The foot joins the lifting column of an arm trainer to its base plate; 100 are needed a year. Measured from the column's axis, x across and y fore and aft, the 20 mm steel base plate has clearance holes for M12 at (±94, ±60), open from below. The column is a tube of 128 × 154 mm with M6 screw ports in its lower end at (±40, ±68.5). Inside the tube a lift actuator's bracket stands on the foot with M6 screws at (±22, 0), and pushes with up to 2 kN. An earth lug for an M5 screw needs a place outside the tube. The stretched arm tips the column with about 280 N m. Indoor use.

The foot has to spread a 128 × 154 tube onto bolts that lie outside it, so it is a plain plate, 230 × 174 × 20 mm, milled from 6061. The M12 holes are tapped through the full 20 mm. Tipping about the front edge, the far pair sits 147 mm away and takes at most 280 / (2 × 0.147) = 950 N a bolt.

The column's M6 screws come from below, because the tube itself bars the way from above. Their heads sink into 8 mm counterbores, so the underside lies flat on the base plate, and 12 mm of metal stays under each head. The tube must therefore be screwed on before the foot is bolted down. The bracket's two M6 holes and the M5 earth hole are blind, from the top. The earth hole is at (−94, −20), 30 mm clear of the tube wall.

The model, in CadQuery:

```python
"""Column foot. The origin is on the column's axis at floor level; the foot's underside lies at z = 105."""

import cadquery as cq


def corners_of(u, v):
    return [(a * u, b * v) for a in (1, -1) for b in (1, -1)]


PITCH = {3: 0.5, 4: 0.7, 5: 0.8, 6: 1.0, 8: 1.25, 10: 1.5, 12: 1.75}
CLEARANCE = {3: 3.4, 4: 4.5, 5: 5.5, 6: 6.6, 8: 9, 12: 13.5}
COUNTERBORE = {3: 6.5, 4: 8, 5: 9.5, 6: 11, 8: 14}
TAP_DRILL = {3: 2.5, 4: 3.3, 5: 4.2, 6: 5, 8: 6.8, 10: 8.5, 12: 10.2}


def threaded(body, places, d, depth):
    """Blind tapped holes down from the workplane, drilled two pitches deeper."""
    return (
        body.pushPoints(places).hole(d, depth)
        .pushPoints(places).hole(TAP_DRILL[d], depth + 2 * PITCH[d])
    )


def thread_depth(d, length, grip):
    return length - grip + 2 * PITCH[d]


PLATE_Z = (85, 105)
FOOT_Z, FOOT_SIZE = (PLATE_Z[1], 125), (230, 174)
OUTER_PORTS = corners_of(40, 68.5)
CLEVIS_BASE = 10
FOOT_BOLTS = corners_of(94, 60)
LOWER_CLEVIS_SCREWS = [(22, 0), (-22, 0)]
FOOT_EARTH, LUG_THICK = (-94, -20), 3  # the foot's earth screw is the one at FOOT_EARTH

foot = (
    cq.Workplane("XY", origin=(0, 0, FOOT_Z[0]))
    .rect(*FOOT_SIZE)
    .extrude(FOOT_Z[1] - FOOT_Z[0])
    .edges("|Z")
    .fillet(20)
)

# Tapped holes, from the top
foot = foot.faces(">Z").workplane().pushPoints(FOOT_BOLTS).hole(12)
foot = threaded(foot, LOWER_CLEVIS_SCREWS, 6, thread_depth(6, 20, CLEVIS_BASE))
foot = threaded(foot, [FOOT_EARTH], 5, thread_depth(5, 8, LUG_THICK))

# Column screws, with their heads sunk in the underside
foot = (
    foot.faces("<Z")
    .workplane()
    .pushPoints(OUTER_PORTS)
    .cboreHole(CLEARANCE[6], COUNTERBORE[6], 8)
)

result = foot
```
